Through the wall of a motor's rear shield, 20.5 A at 24 V must pass from the customer's cable to an internal lead, at two places on each motor, 8,000 a year. Measured outward from the floor of a hexagon socket in the inner insulator (10.2 mm across flats, 2.5 mm deep, open toward the motor's axis), the insulators with their 6.2 mm holes end at 11.3 mm, and on them come a flat and a spring washer of 1.6 mm each, two M6 nuts of 5.2 mm and the customer's cable lug. On the inner side an M6 ring lug 1 mm thick, a 1.6 mm spring washer and another 5.2 mm nut have to fit, and the commutator turns 21 mm inward of the socket's floor.

The stud has to conduct and must not turn while its nuts are tightened. I turn it from 10 mm hexagon bar in C360, a brass that cuts cleanly and carries current well. A 4 mm collar keeps the bar's own hexagon, which locks in the insulator's socket and also takes any pull on the cable.

The socket is 2.5 mm deep, so the collar stands 1.5 mm out of it. The inner lug is therefore clamped directly on the brass collar, and its contact does not depend on the insulator.

Both ends are M6. At the thread root, about 17.9 mm2, the current density is 20.5 / 17.9 = 1.1 A/mm2, which causes little heating. The outer end is 30 mm long: insulators, washers and two nuts use 24.9 mm, and 5.1 mm is left for the customer's lug. The inner end is 9 mm long, against 7.8 mm for lug, washer and nut, and stops 8 mm from the commutator.

The part in FreeCAD (millimetres):

```python
"""Terminal stud. M6 at both ends of a hexagon collar; z = 0 on the collar's outer face."""

import math

import FreeCAD as App
import Part
from FreeCAD import Vector

STUD_M = 6
STUD_TOP = 75
STUD_AF = 10
COLLAR_R = 45
COLLAR_T = 4
STUD_TAIL = 9

STUD_L = STUD_TOP - COLLAR_R

stud = Part.makeCylinder(STUD_M / 2, COLLAR_T + STUD_TAIL + STUD_L, Vector(0, 0, -COLLAR_T - STUD_TAIL))
stud = stud.makeChamfer(0.6, [e for e in stud.Edges if isinstance(e.Curve, Part.Circle)])

corner_r = STUD_AF / 2 / math.cos(math.pi / 6)
corners = [
    Vector(corner_r * math.cos(i * math.pi / 3), corner_r * math.sin(i * math.pi / 3), -COLLAR_T)
    for i in range(6)
]
collar = Part.Face(Part.makePolygon(corners + corners[:1])).extrude(Vector(0, 0, COLLAR_T))

result = stud.fuse(collar).removeSplitter()
Part.show(result)
```
